Main housing of a ball valve for drinking water, soldered into copper pipe by torch. 60,000 a year. Datum: ball centre, pipe along y, stem up z.

- Tube at −y: socket 15.93–16.03 mm bore, at least 12.7 deep.
- Ball 24.5 mm, port 15.
- Seat on the −y side: 20 mm outside, 3.3 thick, back face at y = −11.5.
- End cap: M26 × 1 spigot 6.5 long, 30 mm flange seating at y = 12.5.
- Stem: 9.95 mm journal up to z = 18; then an 11.6 mm lug with flats 7 mm apart, up to 24.35; then a 12.7 mm collar. The lug rests at z = 18. Shut, its flats face along the pipe; it opens 90° anticlockwise seen from above, and this part must stop it at both ends.
- Neck extension: M14 × 1 spigot 7 long, 17 mm shoulder seating at z = 34.5.
- Loads: 62 bar test; 8 N m on the stops; 150 N along y at z = 83.5.

The shape is a tee, so it is hot forged solid in lead-free brass C46500, parted through the pipe axis and the neck, then bored. The outside steps from 30 mm at the cap to 20.6 mm at the socket, which saves brass where the bore is small.

Seat pocket, 25 mm ball chamber and M26 thread are cut in one chucking from the cap end, so both seats line up. The thinnest chamber wall is 1.5 mm: 6.2 MPa × 13.25 / 1.5 = 55 MPa at test pressure.

In the neck, a pocket 6 mm deep has its floor at z = 18, where the lug rests. Two opposite corners are left standing, with faces 3.55 mm from the axis, and they stop the lug at shut and open. At 8 N m each takes 995 N on 0.945 × 6 mm, or 175 MPa. Above them the neck is tapped 9 mm deep, 2 mm beyond the spigot, to leave room for the tap's lead. A 1.5 mm blend rounds the foot of the neck.

The part in FreeCAD (millimetres):

```python
"""Body."""

import math

import FreeCAD as App
import Part
from FreeCAD import Vector

END = 29.5
CUP_D = 20.6
CUP_BORE, CUP_DEPTH = 16.0, 13.0  # ASME B16.22 solder cup for 1/2 in tube
PORT = 15.0  # full port
EDGE = 0.3  # small chamfers
PITCH = 1.0
STEP_D, BELLY_D, BARREL_D = 24.6, 28.0, 30.0
STEP_Y, BELLY_Y, BARREL_Y = (-16.0, -14.0), (-10.0, -8.0), (3.0, 4.0)  # where each cone starts and ends
BODY_FACE, BLEND = 12.5, 1.5
NECK_D, NECK_TOP = 17.0, 34.5
SEAM_W, SEAM_H = 0.6, 0.15  # the trimmed flash line
CAP_THREAD, CAP_THREAD_L = 26.0, 7.5  # M26 x 1
CHAMBER_D, CHAMBER_Y = CAP_THREAD - PITCH, -5.5
POCKET_D, POCKET_Y = 20.0, (8.0, 11.5)  # mouth and floor of each seat pocket
NECK_THREAD, NECK_THREAD_L = 14.0, 9.0  # M14 x 1, tapped deep enough for the tap's lead
NECK_MOUTH, NECK_MOUTH_L = 14.5, 1.6  # counterbore
NECK_CORE, NECK_CORE_L = NECK_THREAD - PITCH, 10.5
STOP_FLATS, STOP_DEPTH, STOP_R, STOP_PLAY = 7.0, 6.0, 1.6, 0.05  # pocket with two stop shoulders
STEM_BORE = 10.0
STOP_FLOOR = NECK_TOP - NECK_CORE_L - STOP_DEPTH
TRAVEL = 90

ORIGIN = Vector(0, 0, 0)
X_AXIS, Y_AXIS, Z_AXIS = Vector(1, 0, 0), Vector(0, 1, 0), Vector(0, 0, 1)


def turned(profile):
    """The closed profile of (r, y) points, turned about the Y axis."""
    points = [Vector(r, y, 0) for r, y in profile]
    return Part.Face(Part.makePolygon(points + points[:1])).revolve(ORIGIN, Y_AXIS, 360)


def cup_edge(outside, end, way):
    """(r, height) round the chamfer on the outside of a solder cup whose mouth lies at `end` and looks toward `way`."""
    r = outside / 2 - EDGE
    return [(r, end), (r + 1, end), (r + 1, end - way)]


def body_outline(stock):
    """Half section of the body, below the Y axis, with its inner corners blended."""
    points = [
        Vector(0, y, -r)
        for r, y in (
            (0, -END - stock), (CUP_D / 2, -END - stock), (CUP_D / 2, STEP_Y[0]), (STEP_D / 2, STEP_Y[1]),
            (STEP_D / 2, BELLY_Y[0]), (BELLY_D / 2, BELLY_Y[1]), (BELLY_D / 2, BARREL_Y[0]),
            (BARREL_D / 2, BARREL_Y[1]), (BARREL_D / 2, BODY_FACE + stock), (0, BODY_FACE + stock),
        )
    ]
    curves = [Part.LineSegment(points[0], points[1])]
    start = points[1]
    for before, corner, after in zip(points[1:7], points[2:8], points[3:9]):
        back = (before - corner).normalize()
        ahead = (after - corner).normalize()
        inward = (back + ahead).normalize()
        half = back.getAngle(ahead) / 2
        setback = BLEND / math.tan(half)
        arc_start = corner + back * setback
        arc_middle = corner + inward * (BLEND / math.sin(half) - BLEND)
        arc_end = corner + ahead * setback
        curves.append(Part.LineSegment(start, arc_start))
        curves.append(Part.Arc(arc_start, arc_middle, arc_end))
        start = arc_end
    curves.append(Part.LineSegment(start, points[8]))
    curves.append(Part.LineSegment(points[8], points[9]))
    curves.append(Part.LineSegment(points[9], points[0]))
    return Part.Face(Part.Wire([curve.toShape() for curve in curves]))


def body_form(stock):
    """The forged outside of the body; its three ends stand out by `stock`."""
    outline = body_outline(stock)
    neck = Part.makeCylinder(NECK_D / 2, NECK_TOP + stock).rotated(ORIGIN, Z_AXIS, 90)
    form = outline.revolve(ORIGIN, Y_AXIS, 360).fuse(neck)
    # the foot of the neck
    foot = [e for e in form.Edges if e.BoundBox.ZMin > 5 and e.BoundBox.ZMax < BARREL_D / 2 + 1]
    form = form.makeFillet(BLEND, foot)

    # flash line, which runs out in the blend of the neck
    flash = outline.makeOffset2D(SEAM_H).translated(X_AXIS * (-SEAM_W / 2)).extrude(X_AXIS * SEAM_W)
    neck_flash = Part.makeBox(
        SEAM_W, NECK_D + 2 * SEAM_H, NECK_TOP + stock + SEAM_H,
        Vector(-SEAM_W / 2, -NECK_D / 2 - SEAM_H, 0),
    )
    seam = flash.multiFuse([flash.mirror(ORIGIN, Z_AXIS), neck_flash]).removeSplitter()
    return form.fuse(seam)


def stop_pocket():
    """The two corners left standing in this pocket stop the stem's flats at shut and at open."""
    shoulder = STOP_FLATS / 2 + STOP_PLAY
    block = Part.makeBox(NECK_CORE, NECK_CORE, STOP_DEPTH, Vector(shoulder, shoulder, STOP_FLOOR))
    pocket = Part.makeCylinder(NECK_CORE / 2, STOP_DEPTH, Vector(0, 0, STOP_FLOOR))
    for angle in (TRAVEL, TRAVEL + 180):
        pocket = pocket.cut(block.rotated(ORIGIN, Z_AXIS, angle))
    corners = [
        e for e in pocket.Edges
        if e.BoundBox.ZLength > STOP_DEPTH / 2
        and e.CenterOfMass.x * e.CenterOfMass.y < -(shoulder**2) - 1  # the outer corners
    ]
    return pocket.makeFillet(STOP_R, corners)


# the three machined end faces
ends = Part.makeBox(2 * BARREL_D, END + BODY_FACE, 2 * NECK_TOP, Vector(-BARREL_D, -END, -NECK_TOP))

# solder cup, port, seat pocket, ball chamber and the cap's thread
bore = turned([
    (0, -END), (CUP_BORE / 2 + EDGE, -END), (CUP_BORE / 2, EDGE - END), (CUP_BORE / 2, CUP_DEPTH - END),
    (PORT / 2, CUP_DEPTH - END), (PORT / 2, -POCKET_Y[1]), (POCKET_D / 2, -POCKET_Y[1]),
    (POCKET_D / 2, -POCKET_Y[0]), (CHAMBER_D / 2, CHAMBER_Y), (CHAMBER_D / 2, BODY_FACE - CAP_THREAD_L),
    (CAP_THREAD / 2, BODY_FACE - CAP_THREAD_L), (CAP_THREAD / 2, BODY_FACE), (0, BODY_FACE),
])
chamfer = turned(cup_edge(CUP_D, -END, -1))

body = body_form(1).common(ends).cut(bore).cut(chamfer)

neck_bore = stop_pocket()
for diameter, depth in (
    (NECK_CORE, NECK_CORE_L),
    (NECK_THREAD, NECK_THREAD_L),
    (NECK_MOUTH, NECK_MOUTH_L),
    (STEM_BORE, NECK_TOP),
):
    neck_bore = neck_bore.fuse(Part.makeCylinder(diameter / 2, depth, Vector(0, 0, NECK_TOP - depth)))

result = body.cut(neck_bore.removeSplitter())
Part.show(result)
```
